We need the moving contact for a 30 A breaker pole. Datum: its pivot stud, x forward, y up, contacts open.

- Stud collar: 2.6 mm in diameter, leaving 1.7 mm for the arm's thickness and play.
- The stud sits on a carrier that turns about (9.5, −1.5). The carrier's hub there, radius 2.2 mm, is the arm's stop.
- Fixed silver tip: 4.5 mm square, centred at x −13.9, face at y −7. The open gap must be at least 5.8 mm.
- On closing, the carrier turns about 18° and takes the stud 3 mm down.
- A coil spring, 4.4 mm outside and 3.2 mm inside, pushes up at (4.5, −6) with 11 N open and 15.5 N closed.
- In a short circuit, a 2.4 mm post strikes the underside about 6.5 mm behind the stud.
- A flexible lead is welded on top at x −2.5.

Make 300,000 a year, at low silver cost.

The arm carries 30 A and rocks in one plane, so I blank it from 1.5 mm copper. That leaves 0.2 mm of end play on the stud. Instead of a second silver tip it gets 5 µm of silver plating, which keeps the cost down.

Its narrowest part between contact and lead is about 3.6 mm deep: 5.4 mm², or 5.6 A/mm². The nose is rounded to 2.2 mm, so it touches the tip on a clean curve as the arm rocks. Open, it stands 6.05 mm above the tip.

Below the stud, a peg 2 mm wide enters the spring, whose end rests on the shoulders beside it. The tail then hooks under the carrier's hub. With the contacts open, the spring presses it there and so turns the carrier too. With them closed, the tail leaves the hub and the arm tilts by about 12°, so the spring presses the contact with 15.5 x 5.6 / 14.6, about 6 N.

CAD program (OpenSCAD, mm):

```openscad
// Contact arm. About its stud. The main spring under its tail both presses the contact and opens the carrier.

$fn = 96;
eps = 0.01;

PLAY = 0.1;
COLLAR_D = 2.6;
STUD_HOLE = COLLAR_D + PLAY;
ARM_T = 1.5;
ARM = [[-15.2, -1.25, 2.2], [-10.5, 0.3, 3], [-3.9, 0.3, 1], [-2.8, -3.1, 1.5], [1.2, -3.4, 0.8], [1.8, -6, 0.4], [3.4, -6], [3.5, -8, 0.6],
       [5.5, -8, 0.6], [5.6, -6], [10.5, -6, 0.8], [10.5, -3.7, 0.8], [6.6, -3.7, 0.8], [6.6, 1, 0.8], [3.2, 1, 0.5], [2, 3.3, 1.5],
       [-7, 4.3, 5], [-18, 2.9, 0.7], [-18, 1.4, 0.7]];  // its nose opens 6 from the tip

function xy(p) = [p[0], p[1]];
function unit(v) = v / norm(v);

// The arc of radius r that rounds corner p between its neighbours a and b
function rounded(a, p, b, r) =
    let (
        u = unit(a - p),
        v = unit(b - p),
        half = acos(u * v) / 2,
        centre = p + unit(u + v) * r / sin(half),
        start = p + u * r / tan(half) - centre,
        from = atan2(start[1], start[0]),
        turn = (180 - 2 * half) * sign(cross(p - a, b - p)),
        steps = max(2, ceil(abs(turn) * $fn / 360))
    )
    [for (i = [0 : steps]) centre + r * [cos(from + turn * i / steps), sin(from + turn * i / steps)]];

// Draws a polygon; a third number rounds that corner.
module outline(corners) {
    n = len(corners);
    polygon([
        for (i = [0 : n - 1])
            let (p = corners[i])
            each len(p) < 3
                ? [p]
                : rounded(xy(corners[(i + n - 1) % n]), xy(p), xy(corners[(i + 1) % n]), p[2])
    ]);
}

module arm() {
    difference() {
        linear_extrude(height = ARM_T)
            outline(ARM);
        translate([0, 0, -eps])
            cylinder(d = STUD_HOLE, h = ARM_T + 2 * eps);
    }
}

arm();
```
